A benchtop printing machine stands on a folded tray of 3 mm steel sheet, and its print column needs a firm footing there. Measure from the axis of the column's front rod, with y to the rear. The column's foot, on top of the sheet, is held by four M8 screws at x ±16, y 30 and 72, and located by two 6 mm dowels at (−18, 48) and (18, 54); the foot's rear edge is at y 126. Under the sheet, a stiffening tube ends at y −25 and the tray's rear flange begins at y 139. The worst load is 80 N upward, 291 mm in front of the front rod. Sixty are needed a year, for an indoor workshop.

Three millimetres of sheet give an M8 screw little more than two turns of thread, so the thread has to come from a pad below. I use 8 mm S235 plate, which gives six turns and welds to the steel tray.

The column tips about its foot's rear edge. The moment is 80 × (291 + 126) = 33,400 N mm, and the front screws, 96 mm from that edge, take 174 N each. The threads carry that easily; the sheet's bending matters more. The pad therefore runs from y −24 to 135, almost from tube to flange, and is 200 mm wide to spread the load.

The outline is laser cut with 4 mm corner radii. Threads and dowel holes are finished after welding, so that heat does not shift them. The dowel holes are reamed to 6.02 mm, a sliding fit, because the dowels are gripped in the column's foot.

The part in CadQuery (millimetres):

```python
"""Column pad."""

import cadquery as cq

LEAD_IN = 0.5
SLIP = 0.02
PAD_T = 8
COLUMN_PAD_W, COLUMN_PAD_YS = 200, (-24, 135)  # from the rear rib to the rear flange
COLUMN_BOLTS = [(x, y) for x in (-16, 16) for y in (30, 72)]
DOWEL_D = 6
DOWELS = [(-18, 48), (18, 54)]


def seat(body, spots, d):
    """A reamed or bored seat with its lead-in."""
    return body.pushPoints(spots).cskHole(d, d + 2 * LEAD_IN, 90)


pad = (
    cq.Workplane("XY")
    .box(COLUMN_PAD_W, COLUMN_PAD_YS[1] - COLUMN_PAD_YS[0], PAD_T, centered=(True, False, False))
    .translate((0, COLUMN_PAD_YS[0], -PAD_T))
    .edges("|Z")
    .fillet(4)
    .faces(">Z")
    .workplane(origin=(0, 0, 0))
    .pushPoints(COLUMN_BOLTS)
    .hole(8)
)
pad = seat(pad, DOWELS, DOWEL_D + SLIP)

result = pad
```
